Please enclose the encoder at the back of a servo motor and carry its cable receptacle on top. Measure rearward from the motor's rear plate, and heights from the shaft axis.

The plate has a register 80.92 across and 5 long, with an O-ring of 1.5 cord, and M4 threads on a 106 circle at 45°. The encoder's ears sweep a radius of 38 near the plate; the rest is within 31 and ends at 56. Its wires loop up to a height of 39, below the receptacle, and need slack above that.

The receptacle's centre is at 39. It has a 38 square flange, M3 screws at 29.4 square, and a body 28 across that reaches 14 below the flange with its solder cups. A gasket, 0.8 when squeezed, goes under it.

Stay within 80 of length and a 130 square, apart from the receptacle. It must survive immersion with the plug fitted. 20,000 a year.

A closed pot with a raised seat for the receptacle is best made in one piece, since every joint saved is one leak fewer. Die-cast A380 does it, with a slide in the die for the pedestal.

The pot is 60 long with 3 mm walls, drafted 1°. Its floor is at 57, 1 clear of the encoder. The mouth is bored to 81 over 6 of depth, with a 0.5 lead-in so that the O-ring isn't cut. Four ears 4 thick take the M4 screws.

The pedestal's top is milled at a height of 65. At 65.5 the wires would have 0.5 more slack, but the top would stand 0.5 outside the 130 square, which ends at 65. With the top at 65, the solder cups end at 51.8, which leaves 12.8 above the wire loop. Its opening is 33 square, with a boss in each corner for M3 threads 8.5 deep. These are blind, so no water follows the screws. The flanks sweep out into the barrel.

Fins run along both sides in the direction of draw. The outside is painted black.

The part in build123d (millimetres):

```python
"""Encoder cover. Z runs rearward from the rear plate, and Y up. The _AT values and SIGNAL's "at" count from the motor's mounting face, 115 ahead of that."""

from functools import cache
from math import cos, dist, radians, sin, tan
from build123d import *

STOCK = 0.5  # a side, on the faces of die castings that are machined
PITCH = {2: 0.4, 2.5: 0.45, 3: 0.5, 4: 0.7, 5: 0.8, 6: 1.0}
CLEARANCE = {2: 2.4, 2.5: 2.9, 3: 3.4, 4: 4.5, 5: 5.5, 6: 6.6}
LEAD_IN = 0.5
FINE_ROOT_R = 0.6
FLANGE_T = 12
FRAME_AT, FRAME_L = FLANGE_T, 98
REAR_AT, REAR_PLATE = FRAME_AT + FRAME_L, 5
REGISTER_D = 81
HOOD_AT, HOOD_L, HOOD_R, HOOD_WALL, HOOD_DRAFT = REAR_AT + REAR_PLATE, 60, 42.2, 3, 1
HOOD_FINS, HOOD_FIN_TIP, HOOD_RIBS, HOOD_RIB_TIP = (-17.4, -8.7, 0, 8.7, 17.4), 47.5, (31, 40.5, 50), 45.3
HOOD_CIRCLE = 106
HOOD_M = 4
HOOD_EAR_T = 4
HOOD_EAR_W = 11
HOOD_BORE_L = 6
SIGNAL = dict(at=154, top=87.5, flange=38, holes=29.4, thread=31.75, bore=27.1, rear=28, room=33)  # MS3102A20-29P, 1 1/4-18 UNEF
SHELL_H = 21.7
SHELL_M = 3
SHELL_THREAD_DEPTH = 8.5
GASKET_SET = 0.8
PEDESTAL_W, PEDESTAL_DRAFT, HOOD_KNEE, HOOD_BLEND = 39, 1, 39.5, 5
HOOD_TOP = SIGNAL["top"] - SHELL_H - GASKET_SET  # 65, the edge of the 130 square


def polar(radius, angle):
    return radius * cos(radians(angle)), radius * sin(radians(angle))


def circle_of(diameter, count, first=0):
    return [polar(diameter / 2, first + k * 360 / count) for k in range(count)]


def square_of(side):
    return [(x * side / 2, y * side / 2) for x, y in ((1, 1), (-1, 1), (-1, -1), (1, -1))]


def mirrored(points):
    """The other half of an outline that is symmetric about Y."""
    return [(-p[0], *p[1:]) for p in reversed(points) if abs(p[0]) > 1e-9]


def lean(height, angle):
    return height * tan(radians(angle))


HOOD_HOLES = circle_of(HOOD_CIRCLE, 4, 45)


def outline(points, plane=Plane.XY):
    """A closed outline; a third number rounds that corner."""
    with BuildSketch(plane) as sketch:
        Polygon(*[p[:2] for p in points], align=None)
        for radius in sorted({p[2] for p in points if len(p) > 2}):
            corners = [p[:2] for p in points if p[2:] == (radius,)]
            fillet([v for v in sketch.vertices() if any(dist((v.X, v.Y), c) < 1e-5 for c in corners)], radius)
    return sketch.sketch


def section(points):
    """Half of a round piece, as (radius, z)."""
    return outline(points, Plane.XZ)


def level(z):
    return Plane.XY.offset(z)


def inside_corners(builder):
    """The sharp hollow edges of a piece that is being built."""
    seen, hollow = {}, ShapeList()
    for face in builder.faces():
        for edge in face.edges():
            normal = face.normal_at(edge @ 0.5)
            if edge in seen and seen[edge].cross(normal).dot(edge % 0.5) > 0.2:
                hollow.append(edge)
            seen[edge] = normal
    return hollow


def tap_drill_depth(size, depth):
    return depth + 2 * PITCH[size]


def tapped(size, depth):
    """A blind tapped hole, from z = 0 downward."""
    core, drilled = (size - PITCH[size]) / 2, tap_drill_depth(size, depth)
    with BuildPart() as hole:
        revolve(section([(0, 0), (size / 2, 0), (size / 2, -depth), (core, -depth), (core, -drilled), (0, -drilled - lean(core, 20))]), Axis.Z)
    return hole.part


def top_plane(height, z):
    """A plane on top of a round piece: its X runs rearward, and its Z up."""
    return Plane((0, height, z), x_dir=(0, 0, 1), z_dir=(0, 1, 0))


def pedestal_room(size, plane):
    """The inside of a pedestal at its top: a square with a screw boss in each corner."""
    inside = size["room"]
    with BuildSketch(plane) as room:
        Rectangle(inside, inside)
        with Locations(*square_of(size["holes"] + 8)):
            RectangleRounded(14.4, 14.4, 3.2, mode=Mode.SUBTRACT)
        fillet([v for v in room.vertices() if max(abs(v.X), abs(v.Y)) > inside / 2 - 0.01], 1.5)
    return room.sketch


HOOD_PEDESTAL = top_plane(HOOD_TOP, SIGNAL["at"] - HOOD_AT)
HOOD_ROOM_R = REGISTER_D / 2 - 0.3


def hood_fin(root, tip):
    """A cooling fin along X, thicker toward the cover's mouth."""
    with BuildPart() as fin:
        for z, more in ((-STOCK, lean(HOOD_L, 0.7)), (HOOD_L, 0)):
            add(outline([(root, -1.4 - more), (tip + more, -0.6 - more, 0.45), (tip + more, 0.6 + more, 0.45), (root, 1.4 + more)], level(z)))
        loft(ruled=True)
    return fin.part


def hood_room():
    return section([(0, -STOCK), (HOOD_ROOM_R, -STOCK), (HOOD_ROOM_R - lean(HOOD_L, HOOD_DRAFT), HOOD_L - HOOD_WALL, 2), (0, HOOD_L - HOOD_WALL)])


def hood_pedestal():
    """The encoder receptacle's pedestal, whose flanks sweep out into the cover's barrel."""
    top, depth, at = HOOD_TOP + STOCK, 33, SIGNAL["at"] - HOOD_AT
    half = PEDESTAL_W / 2 - lean(STOCK, PEDESTAL_DRAFT)
    wall = [(half, top), (half + lean(depth, PEDESTAL_DRAFT), top - depth)]
    knee = (half + lean(top - HOOD_KNEE, PEDESTAL_DRAFT), HOOD_KNEE)
    flank = [wall[0], (*knee, HOOD_BLEND), (knee[0] + lean(HOOD_KNEE - wall[1][1], 40), wall[1][1])]
    with BuildPart() as block:
        extrude(outline(flank + mirrored(flank)), HOOD_L, dir=(0, 0, 1))
        extrude(outline([(y, at + z) for z, y in wall + mirrored(wall)], Plane.YZ), HOOD_R, both=True, mode=Mode.INTERSECT)
        fillet([e for e in block.edges() if abs((e @ 0).Y - (e @ 1).Y) > 0.1], 2)
    return block.part


@cache
def encoder_cover_casting():
    with BuildPart() as casting:
        revolve(section([(0, -STOCK), (HOOD_R + lean(HOOD_L, HOOD_DRAFT), -STOCK), (HOOD_R, HOOD_L), (0, HOOD_L)]), Axis.Z)
        for side in (0, 180):
            with Locations(*[Rot(0, 0, side) * Pos(0, y) for y in HOOD_FINS]):
                add(hood_fin(36, HOOD_FIN_TIP))
            with Locations(*[Rot(0, 0, side + way * angle) for angle in HOOD_RIBS for way in (1, -1)]):
                add(hood_fin(39, HOOD_RIB_TIP))
        fillet(inside_corners(casting), FINE_ROOT_R)
        with BuildSketch(level(-STOCK)):
            with PolarLocations(HOOD_CIRCLE / 2 - HOOD_EAR_W, 4, 45):
                SlotCenterToCenter(2 * HOOD_EAR_W, HOOD_EAR_W)
        extrude(amount=HOOD_EAR_T + STOCK, taper=3)
        add(hood_pedestal())
        fillet(inside_corners(casting).filter_by_position(Axis.Z, 2 * HOOD_EAR_T, HOOD_L), FINE_ROOT_R)
        revolve(hood_room(), Axis.Z, mode=Mode.SUBTRACT)
        extrude(pedestal_room(SIGNAL, HOOD_PEDESTAL.offset(STOCK)), -33, taper=1.5, mode=Mode.SUBTRACT)
    return casting.part


r = REGISTER_D / 2
with BuildPart() as cover:
    add(encoder_cover_casting())
    split(bisect_by=Plane.XY)
    split(bisect_by=HOOD_PEDESTAL, keep=Keep.BOTTOM)
    revolve(section([(0, 0), (r + LEAD_IN, 0), (r, LEAD_IN), (r, HOOD_BORE_L), (0, HOOD_BORE_L)]), Axis.Z, mode=Mode.SUBTRACT)
    with Locations(*HOOD_HOLES):
        Hole(CLEARANCE[HOOD_M] / 2, HOOD_EAR_T + 1)
    with Locations(*[HOOD_PEDESTAL.location * Pos(x, y) for x, y in square_of(SIGNAL["holes"])]):
        add(tapped(SHELL_M, SHELL_THREAD_DEPTH), mode=Mode.SUBTRACT)

result = cover.part
```
